- Function: turn oil pressure into rotation. The part rolls inside a fixed ring, its centre circling 2 mm off the motor's axis, four circles for each turn of its own.
- Ring: 4.7 thick, five round lobes of radius 6.75 centred at radius 21.5. Every lobe must stay in near-contact to part the chambers.
- Side plates: flat and hard, each with a Ø16 opening on the motor's axis that is at case pressure. The part must keep chamber oil, at up to 225 bar, out of these.
- Drive shaft in its middle: twelve crowned teeth, module 1, 25°, tip Ø14, tilted by 2.6°. The tilt takes up 0.07 of tooth play.
- The valve has four equal sectors, so each quarter of the part must stand alike to the drive teeth.
- 18.3 N·m, up to 2,000 rpm, both ways, in mineral oil.
- 3,000 a year.

Four circles a turn inside five lobes means four tips. I take the outline from the motion itself: the trochoid that the five lobes leave free, set back by 0.01 for running play. The tips reach 16.74 from the centre, and the hollows lie at 12.74.

At 2 mm off the axis, a hollow comes within 10.74 of it. The side openings end at 8, so at least 2.7 of face seals them. The part is 4.68 thick, which gives 0.02 of side play.

The inner spline is straight, from Ø11 to Ø14.5, with gaps widened by 0.16: 0.07 for the tilt and the rest for teeth left as hardened. Twelve divides by four, so a gap lies under every tip and the quarters are alike. At least 5 mm of steel remains round the spline.

The part is milled on the end of a 100Cr6 bar, parted off, broached, hardened and ground flat. The lobes are skimmed last.

The part in build123d (millimetres):

```python
"""Rotor."""

from math import acos, cos, degrees, radians, sin, tan
from build123d import *

STATOR_T = 4.7
LOBES, LOBE_PITCH_R, LOBE_R, THROW = 5, 21.5, 6.75, 2
TIP_PLAY, SIDE_PLAY = 0.01, 0.02  # a matched pair
ROTOR_T = STATOR_T - SIDE_PLAY
MODULE, TEETH, PRESSURE_ANGLE = 1, 12, 25
BACKLASH = 0.16
BASE_R = MODULE * TEETH / 2 * cos(radians(PRESSURE_ANGLE))
SPLINE_MINOR, SPLINE_MAJOR = 11, 14.5  # the inner splines


def polar(r, angle):
    return r * cos(radians(angle)), r * sin(radians(angle))


def half_tooth(r, extra):
    """Half the angle that an involute tooth spans at radius r, if it is thicker by extra on the pitch circle."""
    alpha, at_r = radians(PRESSURE_ANGLE), acos(min(1, BASE_R / r))
    return 90 / TEETH + degrees(extra / (MODULE * TEETH) + tan(alpha) - alpha - tan(at_r) + at_r)


def spline_outline(points=3):
    """The flanks of an inner spline, with a gap on +x."""
    radii = [(SPLINE_MINOR + (SPLINE_MAJOR - SPLINE_MINOR) * i / (points - 1)) / 2 for i in range(points)]
    return [[polar(r, 360 / TEETH * i + side * half_tooth(r, BACKLASH)) for r in radii[::-side]] for i in range(TEETH) for side in (-1, 1)]


def spline_section():
    flanks = spline_outline()
    with BuildSketch() as section:
        with BuildLine():
            for flank, following in zip(flanks, flanks[1:] + flanks[:1]):
                ThreePointArc(flank)
                RadiusArc(flank[-1], following[0], -Vector(flank[-1]).length)
        make_face()
    return section.sketch


def rotor_outline(n, offset=0):
    """The trochoid that the stator's lobes leave free, with a tip on +x."""
    points = []
    for t in (360 / n * i for i in range(n)):
        lobe, throw = Vector(polar(LOBE_PITCH_R, t)), Vector(polar(THROW, LOBES * t))
        point = lobe + throw - (lobe + LOBES * throw).normalized() * (LOBE_R + TIP_PLAY - offset)
        points.append((point.X, point.Y))
    return points


with BuildPart() as rotor:
    with BuildSketch():
        with BuildLine():
            Spline(rotor_outline(120), periodic=True)
        make_face()
        add(spline_section(), mode=Mode.SUBTRACT)
    extrude(amount=ROTOR_T)

result = rotor.part
```
